Between a drawer slide's outer and middle rails runs a row of 4.76 mm balls above and another below. Each row needs its own spacer, which also passes on the blow when the drawer reaches full extension. Datum: the row's centre line and the spacer's mid-length.

- Room round the row: 1.8 mm toward the middle rail, 2.0 mm toward the outer rail's flange, and 4.3 mm to each side.
- At full extension a steel stop and a soft buffer close on its ends, 113.3 mm apart, with 75 N.
- In that position the slide carries 135 N, 219 mm ahead of the spacer's middle. The ball loads should be kept low.
- The balls must stay in during assembly, before the rails cover them.
- It should touch neither rail while rolling.
- Greased; 5 to 40 °C; 50,000 cycles.
- 1,000,000 a year, two to a slide.

The load hangs far out, so the row mostly resists a moment, and balls near the ends do most of the work. I put 14 balls in two heads of seven at 6.3 mm pitch, joined by a spine 5 mm wide. The end ball then carries 135/14 + 135 × 219 × 51 / 16,689 = 100 N; spread evenly over the same length it would carry about 117 N.

Acetal slides well on steel and is springy enough for snap-in pockets. The part is injection moulded, parted at mid-height. Each pocket is a 4.9 mm sphere with 4.6 mm mouths, so a 4.76 mm ball snaps in and stays.

The strip is 3.1 mm thick and 8.2 mm wide, so the balls stand out by 0.8 mm on each face and carry it between the rails. They do not keep it wholly clear: the pockets let it float by 0.23 mm, of the 1.8 − 1.55 = 0.25 mm toward the middle rail, and balls in one line cannot stop it tipping about that line. Its edges can therefore brush the rails, and the wish to touch neither is missed. At 3 g, and greased, it rubs only lightly; a thinner strip would still tip, and so would any spacer carried by a single row of balls. No change to the strip cures this, so the buyer must be asked whether a light, greased rub is allowed. It is 113.3 mm long, to fill the gap between stop and buffer. The blow squeezes the weakest section, beside a pocket, to 75 / (3.3 × 3.1) = 7 MPa.

CAD program (CadQuery, mm):

```python
"""Outer cage. Two ball heads on a spine. The balls snap into their pockets, and carry it between the rails."""

import cadquery as cq

MIDDLE_TRAVEL = 155
MIDDLE_X = 6
T = 1.21
STOP_X = 8
MIDDLE_L = 281.5
BUFFER_L = 10
STRIP_L = MIDDLE_X + MIDDLE_L - T - BUFFER_L - MIDDLE_TRAVEL - STOP_X
STRIP_HEAD = 49
STRIP_W, STRIP_H, STRIP_R, SPINE, HEAD_BALLS, HEAD_PITCH = 8.2, 3.1, 0.6, 5, 7, 6.3
SOCKET, SOCKET_LIP = 4.9, 4.6  # a ball's round pocket, and its mouths
OUTER_BALLS = [s * (STRIP_L - STRIP_HEAD) / 2 + (n - (HEAD_BALLS - 1) / 2) * HEAD_PITCH
               for s in (-1, 1) for n in range(HEAD_BALLS)]

heads = (
    cq.Workplane("XY")
    .pushPoints([(s * (STRIP_L - STRIP_HEAD) / 2, 0) for s in (-1, 1)])
    .box(STRIP_HEAD, STRIP_W, STRIP_H)
    .edges("|X")
    .fillet(STRIP_R)
)
spine = (
    cq.Workplane("XY")
    .box(STRIP_L - 2 * STRIP_HEAD, SPINE, STRIP_H)
    .edges("|X")
    .fillet(STRIP_R)
)
balls = cq.Workplane("XY").pushPoints([(x, 0) for x in OUTER_BALLS])
cage = (
    heads.union(spine)
    .cut(balls.circle(SOCKET_LIP / 2).extrude(STRIP_H, both=True))
    .cut(balls.sphere(SOCKET / 2))
)

result = cage
```
